Four clear acrylic panes close each side of a laboratory robot near the bench. Their lower ends need a clamp that holds them against the base's side bar. One clamp serves a whole side, so 400 are needed a year.

Y runs rearward from the front sill's end cap, Z up from the bench.

- The panes are 6 mm thick and start at Z 15. They cover Y 2 to 159, 162 to 278, 281 to 397 and 400 to 557.
- The side bar behind them spans Z 12 to 57. It has M4 threads at Z 24 and Y 32, 129, 192, 248, 311, 367, 430 and 527; the panes have clearance holes there.
- The rear tower begins at Y 564.
- Nothing, screw heads included, may stand more than 5 mm out from the panes.

The only load is that of the screws. The clamp may be splashed with detergent or 70% ethanol.

A flat strip does this job: it spreads the pressure of eight screws along the panes, so that no screw head bears on acrylic here.

I laser-cut it from 2 mm 5052-H32 sheet and paint it. An M4 button head is 2.2 mm high, so strip and head stand out 4.2 mm of the 5 mm allowed.

The strip is 560 mm long and leaves 2 mm to the sill's cap and 2 mm to the tower. It spans Z 14 to 58 and so covers the bar's face behind the panes almost completely. The eight holes are 4.5 mm wide, which lets one long piece fit all the bar's threads.

Four slots, 6 mm wide, are open at the lower edge and end at Z 42. They are no way in for cables: behind two of them is a pane, and behind the other two a 3 mm joint between panes and then the bar. Nothing in the brief needs them, so they can be left out of the cut. The strip is flat and has no left or right hand, so one piece serves both sides.

The model, in OpenSCAD:

```openscad
// Pane clamp. Y 0 lies 352 mm behind the sill's end cap; Z is up from the bench, and X runs through the sheet.

$fn = 96;

CLEAR_4 = 4.5;
BASE_Z = 12;
SIDE_BAR_TOP = 57;
TOWER_Y = 212;
SHEET_T = 2;
PANES = [[-350, 157], [-190, 116], [-71, 116], [48, 157]];  // front edge, width
PANE_INSET = 30;
PANE_FOOT_Z = 24;
PANE_SCREWS_Y = [for (pane = PANES) for (at = [PANE_INSET, pane[1] - PANE_INSET]) pane[0] + at];
eps = 0.01;

module block(xs, ys, zs) {
    translate([xs[0], ys[0], zs[0]])
        cube([xs[1] - xs[0], ys[1] - ys[0], zs[1] - zs[0]]);
}

module rounded(length, width, radius) {
    offset(r = radius)
        square([length - 2 * radius, width - 2 * radius], center = true);
}

difference() {
    block([0, SHEET_T], [PANES[0][0], TOWER_Y - 2], [BASE_Z + 2, SIDE_BAR_TOP + 1]);

    for (y = [-308, -191.5, -72.5, 62])  // slots, open at the lower edge
        translate([-eps, y, BASE_Z])
            rotate([90, 0, 90])
                linear_extrude(SHEET_T + 2 * eps)
                    rounded(6, 60, 2.9);

    for (y = PANE_SCREWS_Y)
        translate([-eps, y, PANE_FOOT_Z])
            rotate([0, 90, 0])
                cylinder(d = CLEAR_4, h = SHEET_T + 2 * eps);
}
```
